Every pole of our gas breaker, 3,000 a year, has a fill valve underneath. Its cap must keep dirt out and act as a second gas seal should the valve leak.

The cap stops against a steel washer, 22 mm across; take the washer's outer face as zero. The brass valve stands out from there with an M14 × 1 thread up to 8.6 mm, then a plain nose, 12.5 mm across, ending at 10.6 mm. The nose's flat end has a 6 mm port. Seal on that end with a bought EPDM ring, 8 mm bore and 3 mm cord. The ring must come away with the cap and not drop out.

The window of a burst disc begins 23 mm from the valve's axis, so stay well inside that.

Behind a leaking valve the cap sees SF6 at 2.8 bar, and 13.2 bar at most in a fault. Fitters remove it with an ordinary spanner to check pressure. Indoor air, -5 to 40 °C, some condensation.

The seal should not depend on how hard a fitter pulls. The cap therefore stops metal to metal on the washer, and its depth sets the squeeze. The hole is 13 mm deep and the valve's end stands at 10.6 mm, which leaves 2.4 mm for a 3 mm cord: 20%.

An undercut at the bottom, 13.8 mm across, holds the ring. The ring is 14 mm outside and the hole in front of it only 13 mm, so it stays in the cap.

I turn the cap from brass C360 hexagon bar. It cuts fine threads cleanly, does not rust, and the bar supplies the 18 mm spanner flats. These run for 10 mm; the rest is turned to 17.5 mm, leaving 1.85 mm of wall round the undercut and a 4 mm floor.

At 13.2 bar the gas pushes with 1.32 × 150 mm² = 200 N, little for an M14 thread. The overall length is 17 mm.

CAD program (CadQuery, mm):

```python
"""Valve cap."""

import math

import cadquery as cq

CAP_AF, CAP_D, CAP_HEX = 18, 20.3, 10
CAP_END_D, CAP_L = 17.5, 17
VALVE_THREAD = 14
CAP_DEPTH, CAP_THREAD, CAP_UNDERCUT_D, CAP_UNDERCUT = 13, 10, 13.8, 2.5
TAP_DRILL = {6: 5, 8: 6.8, 12: 10.2, 14: 13}


def cylinder(d, height, z=0):
    return cq.Workplane("XY", origin=(0, 0, z)).circle(d / 2).extrude(height)


def tapped_hole(d, thread, drilled):
    """A blind thread, hanging from the origin."""
    return cylinder(d, -thread).union(cylinder(TAP_DRILL[d], -drilled))


def hexagon(across_flats, height):
    across_corners = across_flats / math.cos(math.pi / 6)
    return cq.Workplane("XY").polygon(6, across_corners).extrude(height)


cap = (
    cylinder(CAP_D, -CAP_HEX)
    .intersect(hexagon(CAP_AF, -CAP_HEX))
    .union(cylinder(CAP_END_D, -CAP_L))
    .faces("<Z")
    .edges()
    .chamfer(1)
    .cut(tapped_hole(VALVE_THREAD, CAP_THREAD, CAP_DEPTH))
    .cut(cylinder(CAP_UNDERCUT_D, CAP_UNDERCUT, -CAP_DEPTH))
)

result = cap
```
